A wafer pod settles on three round-ended load port pins, 12 mm across and 13 high. Design the piece that meets each pin and returns the pod to the same place.

Heights are from the pins' feet. Two faces at 90°, running towards the pod's axis, must meet at 14.5. The bottom plate's 3 mm skin, underside at 7.5, has a 55×23.6 mm opening along that line, centred 13 mm inward of the pin. Across its middle, 44 mm apart, are two 8 mm holes. Over them the shell has M4 bosses, faces at 10.5: one opens with a 7.1 mm hole 2 deep, the other with a slot 0.6 longer. Stay between 1 and 23.

Weight and the port's hook put about (88×120 + 100×232)/200/2 = 84 N on one pin. Static drains into the pins. Washed, dried at 70 °C, no metal. 60,000 a year.

Returning to the same place asks for faces that wear little and for a position taken from the shell, since the plate's holes are loose. I injection mould the piece in conductive PEEK, which stands the rubbing of the pins and drains static into them.

Each 45° face takes 84/√2 = 59 N. The vee is a roof of even 2.8 mm wall, closed by 3 mm ends that brace it. Its mouth is 20 mm wide, so a 12 mm pin may arrive 4 mm off centre and still be caught. The sloping faces leave the mould's core freely.

A 3 mm flange bears up against the plate's skin and sets the height. Two 7 mm dowels pass the plate with 0.5 mm of room all round and enter the shell by 1.7 mm. They end 0.3 mm short of the bottom, so the flange seats first. They are hollow, to pass the M4 screws.

The model, in CadQuery:

```python
"""Coupling groove. A 90 degree groove for a SEMI E57 pin of 12.

z = 0 is the pod's underside, 1 above the pins' feet, which lie at DATUM.
"""

import cadquery as cq

DATUM = -1
SHEET = 3
FINE_DRAFT = 0.6
PLATE_TOP, PLATE_SKIN = 9.5, 6.5
APEX = DATUM + 14.5
VEE_HALF = 24
VEE_EAR = 22
SEAT_Z = 3.5
DOWEL_D, DOWEL_H = 7, 2  # hollow dowels that set each groove in two of the shell's bosses
DOWEL_TOP = PLATE_TOP + DOWEL_H - 0.3
CLEAR_D = 4.5


def vee(apex, half):
    """A right-angled ridge along x, with drafted ends."""
    ends = cq.Workplane("XY").workplane(offset=SEAT_Z).rect(2 * half, 40).extrude(apex, taper=2)
    return (
        cq.Workplane("YZ")
        .polyline([(SEAT_Z - apex, SEAT_Z), (apex - SEAT_Z, SEAT_Z), (0, apex)])
        .close()
        .extrude(half, both=True)
        .intersect(ends)
    )


seat = cq.Workplane("XY").workplane(offset=SEAT_Z)
ears = [(0, -VEE_EAR), (0, VEE_EAR)]

plate = (
    seat.rect(2 * (VEE_HALF + SHEET), 33)
    .extrude(PLATE_SKIN - SEAT_Z)
    .edges("|Z")
    .fillet(2)
)
slot = seat.slot2D(2 * VEE_EAR + 12, 12, 90).extrude(PLATE_SKIN - SEAT_Z)
dowels = (
    cq.Workplane("XY")
    .workplane(offset=PLATE_SKIN)
    .pushPoints(ears)
    .circle(DOWEL_D / 2)
    .extrude(DOWEL_TOP - PLATE_SKIN)
)
holes = seat.pushPoints(ears).circle(CLEAR_D / 2).extrude(PLATE_TOP, taper=FINE_DRAFT)

result = (
    plate.union(slot)
    .union(dowels)
    .faces(">Z")
    .edges()
    .chamfer(0.4)
    .cut(holes)
    .union(vee(APEX + 4, VEE_HALF + SHEET))
    .cut(vee(APEX, VEE_HALF))
)
```
